Behind the sloping head of a hand-held electronic pipette, a lid closes the battery bay and supports the upper end of the cell, which weighs 19 g and is pressed down by a foam pad. Measured in mm down the slope from the cell's upper end, and in depth from the rear shell's flat rim, the cell is 30 wide and lies 1.1 to 7.1 deep; the shell has holes for 2.2 mm screws with 4.2 mm heads at x ±18.8, 2.5 down the slope; and its opening ends 8.4 down the slope at the rim, curving to 17 at 6.3 deep and 19 at the back, where a notch 12.4 wide lies in the middle and the shell's inside is 10.7 deep. The outside continues the head's surface and is wiped with 70% ethanol; we need 20,000 a year.

Two screws at the upper end cannot hold down the opposite edge, so a tongue does that. It is 12 mm wide, enters the notch with 0.2 mm a side, and reaches 2.15 mm in behind the rear shell. The lid is offered up 3 mm too high, slid down the slope to hook in the tongue, and then screwed.

It is moulded in PC-ABS with 1.8 mm walls. The tool opens square to the rim. The cavity reaches the tongue's underside and the screw wells from outside, so neither needs a slide. Carried straight on across the tongue, the lid's outer edge would jut 0.24 mm under the tongue's root and catch the cavity, so it is cut back 0.25 mm there, over the notch's 12.4 mm. The wells are 4.5 mm across and leave 1.6 mm of floor under each screw head. Solid corners round them would be up to 4 mm thick and sink on the outside. Instead each well stands in a round boss with a 0.9 mm wall, and the core reaches in between boss and outer wall: the gap is about 1 mm wide at the rim and closes some 3 mm down. There the two walls run together, just under 3 mm thick, and a faint sink may still show beside the well.

Two ribs 1 mm wide, at x ±4, carry the cell at 7.1 mm depth. Two more at x ±8 stand 0.2 mm beyond its end and keep it from sliding up the slope. Along the shell's edge the gap is 0.15 mm; across the notch it grows to 0.4 mm on the outside, where the lid's edge is cut back.

The model, in build123d:

```python
"""Battery lid, drawn where it sits in the pipette, with z up from the tip's end.

On FACE, y runs up the slope, with the cell's upper end at 52, and z runs out of the display, with the flat rim that the lid meets at -10.7.
"""

import math
from functools import cache
from build123d import *

WALL, DRAFT, PLAY = 1.8, 0.6, 0.2
CLEAR_D = 2.4
BOSS_D = 4.6
DECK = 239.2
REAR_SCREWS = [(-11, 8.9), (11, 8.9)]
LUG_H = 5
SLOPE = 30
FACE = Plane((0, 0, 278.5)).rotated((SLOPE, 0, 0))
STERN_R = 60
STERN_AT = 1.5
SEAM_Y, SEAM_W, SEAM_BEND = 1.5, -3.2, 16
TUB = [  # rear shell: rim y and z, half width, keel y and z, fullness
    (0, 232, 20.5, 20.5, 232, 2), (0, 244, 20.5, 20.5, 244, 2), (0, 255, 20.5, 20.5, 253, 2), (0, 265, 20.5, 20.5, 259, 2),
    (0.5, 273.5, 20.4, 20.8, 262.5, 2.1), (7, 281, 24.8, 24, 265.5, 2.8), (16, 286, 26.8, 29.5, 268.5, 3.3), (27, 292, 27.3, 38, 273.5, 3.7),
    (39, 299, 26.8, 49.5, 281, 3.8), (50, 305.5, 24.7, 60, 288, 3.8), (61, 312, 21.8, 70.5, 295, 3.8)]
LID_W, LID_V, LID_GAP, LID_TONGUE_W = -10.7, 35, 0.15, 12
LID_SCREWS, LID_SEAT = [(-18.8, 49.5), (18.8, 49.5)], LID_W - 1.6
LID_TONGUE = [(31, -21.1), (31.7, -21.35), (33.3, -21.3), (33.6, -22.8), (37, -21.6), (36, -20), (31, -20)]
TONGUE_EDGE = 33.53  # the lid's outer edge across the tongue, 0.25 further back than beside it
CELL_SIZE = (30, 48, 6)
CELL_V = 28
CELL_W = -17.8


def stern(inset, lean):
    """Rounds off the far end of the head; it leans in under the seam by lean."""
    with BuildPart() as part, Locations(FACE):
        with Locations((0, STERN_AT, SEAM_W + STERN_R * math.tan(math.radians(lean)))):
            Sphere(STERN_R / math.cos(math.radians(lean)) - inset, rotation=(0, 0, -90))
    return part.part


def behind_seam(shift=0):
    """The side of the seam on which the rear shell lies."""
    bend = FACE.origin.Z + (SEAM_W - shift) / math.cos(math.radians(SLOPE)) + (SEAM_Y + shift) * math.tan(math.radians(SLOPE))
    far = (SEAM_Y + shift + 100, bend + 100 * math.tan(math.radians(SLOPE)))
    with BuildPart() as part:
        with BuildSketch(Plane.YZ) as side:
            Polygon((SEAM_Y + shift, 200), (far[0], 200), far, (SEAM_Y + shift, bend), align=None)
            fillet(side.vertices().sort_by(Axis.Y)[-2], SEAM_BEND - shift)
        extrude(amount=60, both=True)
    return part.part


def is_sphere(face):
    return face.geom_type == GeomType.SPHERE


def stern_edges(part):
    """Where the stern meets the flowing sides."""
    sides = [edge for face in part.faces() if face.geom_type in (GeomType.BSPLINE, GeomType.EXTRUSION) for edge in face.edges()]
    return [edge for edge in part.faces().filter_by(is_sphere).edges() if edge in sides]


def tub_section(y, z, half, keel_y, keel_z, full, inset):
    rim, down = Vector(0, y, z), Vector(0, keel_y - y, keel_z - z)
    points = []
    for k in range(17):
        c, s = math.cos(k * math.pi / 16), math.sin(k * math.pi / 16)
        reach = (abs(c) ** full + s ** full) ** (-1 / full)
        lean = 1 - 0.035 * (full - 2) * reach * s
        points.append(rim + Vector((half - inset) * reach * c * lean, 0, 0) + down * (1 - inset / down.length) * reach * s)
    return Wire([Edge.make_spline(points, parameters=list(range(17))), Edge.make_line(points[-1], points[0])])


@cache
def tub_body(inset):
    rows = TUB
    for _ in range(2):  # cutting the corners between rows keeps the loft from bulging
        rows = [[u + (v - u) * share for u, v in zip(a, b)] for a, b in zip(rows, rows[1:]) for share in (0.25, 0.75)]
    with BuildPart() as body:
        add(Solid.make_loft([tub_section(*row, inset) for row in rows]))
        add(behind_seam(-0.3 - inset / 6), mode=Mode.INTERSECT)
        add(stern(inset, 12), mode=Mode.INTERSECT)
        fillet(stern_edges(body.part), 5 - inset)
    return body.part


def lid_zone(gap):
    with BuildPart() as zone:
        with BuildSketch(Plane.YZ) as side:
            Polygon((LID_V - 4 + gap, -30), (80, -30), (80, LID_W), (LID_V + 2 + gap, LID_W), align=None)
            fillet(side.vertices().group_by(Axis.Y)[-1].sort_by(Axis.X)[0], 9)
        extrude(amount=40, both=True)
    return FACE * zone.part


@cache
def tub_shell():
    """Rear shell and battery lid before the lid's seam parts them, with the lid's bosses in place of the rear shell's ears."""
    side, cell_end = CELL_SIZE[0] / 2 + PLAY, CELL_V - CELL_SIZE[1] / 2 - PLAY
    with BuildPart() as room:
        add(tub_body(WALL))
        with BuildSketch(Plane.XY.offset(DECK)), Locations(*[(x, y + 5) for x, y in REAR_SCREWS]):  # lugs
            SlotCenterToCenter(10, BOSS_D, rotation=90)
        extrude(amount=LUG_H, taper=3, mode=Mode.SUBTRACT)
        with BuildSketch(FACE.offset(CELL_W + 4)):  # bay for the cell
            with Locations((-side - 0.5, 24), (side + 0.5, 24)):
                Rectangle(1, 12)
            with Locations((-17, cell_end - 0.5), (17, cell_end - 0.5)):
                Rectangle(8, 1)
        extrude(amount=-18, taper=-DRAFT, mode=Mode.SUBTRACT)
        with BuildSketch(FACE.offset(CELL_W + 4)), Locations((-8, 2 * CELL_V - cell_end + 4), (8, 2 * CELL_V - cell_end + 4)):
            Rectangle(1, 8)
        extrude(amount=-8, taper=-DRAFT, mode=Mode.SUBTRACT)
        with BuildSketch(FACE.offset(CELL_W)), Locations((-8, 24), (8, 24), (-4, 46), (4, 46)):
            Rectangle(1, 12)
        extrude(amount=-6, taper=-DRAFT, mode=Mode.SUBTRACT)
        with BuildSketch(FACE.offset(LID_W + WALL)), Locations(*LID_SCREWS):
            Circle(2.25 + WALL / 2)  # bosses round the screw wells; the corners stay open, or they would sink
        extrude(amount=-12, taper=-DRAFT, mode=Mode.SUBTRACT)
    with BuildPart() as shell:
        add(tub_body(0))
        add(behind_seam(), mode=Mode.INTERSECT)
        split(bisect_by=Plane.XY.offset(DECK))
        add(room.part, mode=Mode.SUBTRACT)
        with Locations(FACE.offset(LID_W)), Locations(*LID_SCREWS):
            Hole(CLEAR_D / 2, 4)
    return shell.part


with BuildPart() as lid:
    add(tub_shell())
    add(lid_zone(LID_GAP), mode=Mode.INTERSECT)
    with Locations(FACE), Locations((0, TONGUE_EDGE, LID_W)):  # lets the cavity reach the tongue's underside
        Box(LID_TONGUE_W + 2 * PLAY, 2, 20, align=(Align.CENTER, Align.MAX, Align.MAX), mode=Mode.SUBTRACT)
    with BuildSketch(FACE.offset(LID_SEAT)), Locations(*LID_SCREWS):  # screw wells
        Circle(2.25)
    extrude(amount=-10, taper=-DRAFT, mode=Mode.SUBTRACT)
    with BuildSketch(Plane(FACE.origin, FACE.y_dir, FACE.x_dir)):  # a tongue hooks behind the rear shell
        Polygon(*LID_TONGUE, align=None)
    extrude(amount=LID_TONGUE_W / 2, both=True)

result = lid.part
```
